This cartridge carries a small underwater propeller's shaft in its pod and keeps the sea out of the gear room above. The pod has a 13 mm bore, open at its lower face, which is the datum; the face is 18 mm across. The 4 mm shaft runs in two sealed ball bearings, 4 x 9 x 4 mm. The gear's shim bears on the upper inner ring 14.5 mm above the datum, and the shaft's shoulder on the lower one 2 mm below it. The propeller's hub turns 2.5 mm below the datum and must not touch. One M3 screw comes through the pod's wall 4.5 mm above the datum, with its tip 2.5 mm from the shaft's axis. Thrust is 14 N either way at 3,000 rpm, 10 m deep. Yearly need: 150.

Acetal turns cleanly, takes up little water and does not corrode, so the cartridge is turned from rod with a bearing seat in each end.

Shim and shoulder fix its length at 16.5 mm. Each seat is 8.97 mm for a light press on the 9 mm ring, 4 mm deep, with a 7.5 mm relief behind it that keeps the inner ring free. Between them the bore is 4.6 mm, clear of the shaft.

The body is 12.94 mm for the 13 mm pod. Its O-ring groove lies 9 mm above the datum, over the thick middle; over a bearing seat only 1.2 mm of wall would remain under it. In the pod the gland is 0.8 mm deep, which squeezes a 1 mm cord by a fifth. At the shaft only the bearings' seals stand between sea and gears, and such lips are not made to hold the 1 bar of 10 m. The gear room and the sleeve's bore are therefore packed full of marine grease: air left in them would shrink by half at that depth and draw water in.

A 17 mm flange, 2 mm thick, seats on the pod's face and sets the height. The hub clears it by 0.5 mm. The M3 thread crosses the solid middle, and its screw draws the sleeve against the pod's wall. The thread opens into the bore between the bearings, so the screw goes in with thread sealant; dry, it would let the sea round the lower bearing's seal.

The part in FreeCAD (millimetres):

```python
"""Shaft sleeve. A cartridge with a ball bearing at each end. Their seals and the sleeve's O-ring keep the grease on the gears and the sea out. The origin is on the shaft's axis, 27 above the pod's lower face."""

import FreeCAD as App
import Part
from FreeCAD import Vector

POD_END = -27
POD_BORE = 13
SMALL_RING_W = 1.3
SMALL_RING_DEEP = 0.8
SLEEVE_SEAL = -18
MITRE_BACK = -12
POD_BEARING_W = 4
POD_SEAT = 8.97
POD_SHOULDER = 7.5
SHIM_T = 0.5
RUN_FIT = 0.06
SLEEVE_FLANGE = 17
SLEEVE_RIM = 2
SLEEVE_BORE = 4.6
SLEEVE_RELIEF = 0.5
SLEEVE_SCREW = -22.5
X = Vector(1, 0, 0)


def half_section(points):
    """The face of a turned piece, from (diameter, z) pairs."""
    corners = [Vector(d / 2, 0, z) for d, z in points]
    return Part.Face(Part.makePolygon(corners + corners[:1]))


def groove(d, root, z, width):
    """The four corners of a groove in a rising half section."""
    return [(d, z - width / 2), (root, z - width / 2), (root, z + width / 2), (d, z + width / 2)]


CARRIER_TIP, SLEEVE_END = MITRE_BACK - SHIM_T, POD_END - SLEEVE_RIM


def bearing_seat(face, way):
    """From an end face inward: lead-in, seat, and a shoulder for the outer ring."""
    return [(POD_SEAT + 0.6, face), (POD_SEAT, face + 0.3 * way), (POD_SEAT, face + POD_BEARING_W * way), (POD_SHOULDER, face + POD_BEARING_W * way)]


SLEEVE_D, POD_GROOVE = POD_BORE - RUN_FIT, POD_BORE - 2 * SMALL_RING_DEEP
SLEEVE_OUTSIDE = [(SLEEVE_FLANGE - 1, SLEEVE_END), (SLEEVE_FLANGE, SLEEVE_END + 0.5), (SLEEVE_FLANGE, POD_END), (SLEEVE_D, POD_END),
                  *groove(SLEEVE_D, POD_GROOVE, SLEEVE_SEAL, SMALL_RING_W), (SLEEVE_D, CARRIER_TIP - 0.5), (SLEEVE_D - 1, CARRIER_TIP)]
SLEEVE_UPPER, SLEEVE_LOWER = ([*bearing_seat(face, way), *[(d, face + (POD_BEARING_W + SLEEVE_RELIEF) * way) for d in (POD_SHOULDER, SLEEVE_BORE)]] for face, way in ((CARRIER_TIP, -1), (SLEEVE_END, 1)))

sleeve = half_section(SLEEVE_OUTSIDE + SLEEVE_UPPER + SLEEVE_LOWER[::-1]).revolve(Vector(0, 0, 0), Vector(0, 0, 1), 360)
sleeve = sleeve.cut(Part.makeCylinder(3 / 2, SLEEVE_FLANGE / 2, Vector(0, 0, SLEEVE_SCREW), X))  # M3

result = sleeve
Part.show(result)
```
